- Protects the camera of a toy quadcopter from fingers and knocks.
- The camera has a fixed focus and a 110° view, and its picture must stay as sharp as without the window.
- Seat: a round recess, Ø6.96 at its mouth and Ø6.88 at its floor, 0.8 mm deep, with a Ø5.45 opening behind. The window is put in from the front and stays for good.
- The camera's Ø5.4 barrel ends 0.2 mm behind the seat's floor.
- A folded motor pod passes 2.2 mm in front of that floor.
- From outside it should look like a dark, bulging lens.
- 200,000 a year.

A bulging window normally acts as a weak lens and would shift the fixed focus. To cancel that, the two faces get slightly different radii. For acrylic of index 1.49, 1 mm thick, the inner radius must be 1 × (1 − 1/1.49) = 0.33 mm smaller than the outer. The outer is 7.54 mm and the inner 7.21 mm.

The dome stands 1.6 mm above the seat, inside the 2.2 mm that the pod leaves. A plain Ø6.8 rim, 0.8 mm high, fills the recess and is glued there. The hollow behind it is Ø4.8, which keeps a broad ring on the seat.

Acrylic is clear, resists scratches better than most cheap clear plastics, and can be tinted dark. It is injection-moulded between polished inserts. The gate sits on the rim, where the recess hides its mark. It must be cut flush: at its floor the recess is only 6.88 − 6.8 = 0.08 mm wider than the rim, and a stub would keep the window from seating.

The part in build123d (millimetres):

```python
"""Lens window."""

import math
from functools import cache
from build123d import *

LENS_D, LENS_SEAT, LENS_BULGE, LENS_T = 6.8, 0.8, 0.8, 1
LENS_INDEX = 1.49  # acrylic
BARREL_D = 5.4


@cache
def make_lens_window():
    """A dome without optical power, so that the fixed-focus camera stays sharp behind it."""
    rim, hollow = LENS_D / 2, BARREL_D / 2 - 0.3
    brim, apex = rim - 0.02, LENS_SEAT + LENS_BULGE
    outer = (brim ** 2 + LENS_BULGE ** 2) / (2 * LENS_BULGE)
    inner = outer - LENS_T * (1 - 1 / LENS_INDEX)
    eaves = apex - LENS_T - inner + math.sqrt(inner ** 2 - hollow ** 2)
    with BuildPart() as window:
        with BuildSketch(Plane.XZ):
            with BuildLine():
                Polyline((hollow, eaves), (hollow + 0.05, 0), (rim, 0), (brim, LENS_SEAT))
                TangentArc((0, apex), (brim, LENS_SEAT), tangent=(1, 0))
                Line((0, apex), (0, apex - LENS_T))
                TangentArc((0, apex - LENS_T), (hollow, eaves), tangent=(1, 0))
            make_face()
        revolve(axis=Axis.Z)
    return window.part


result = make_lens_window()
```
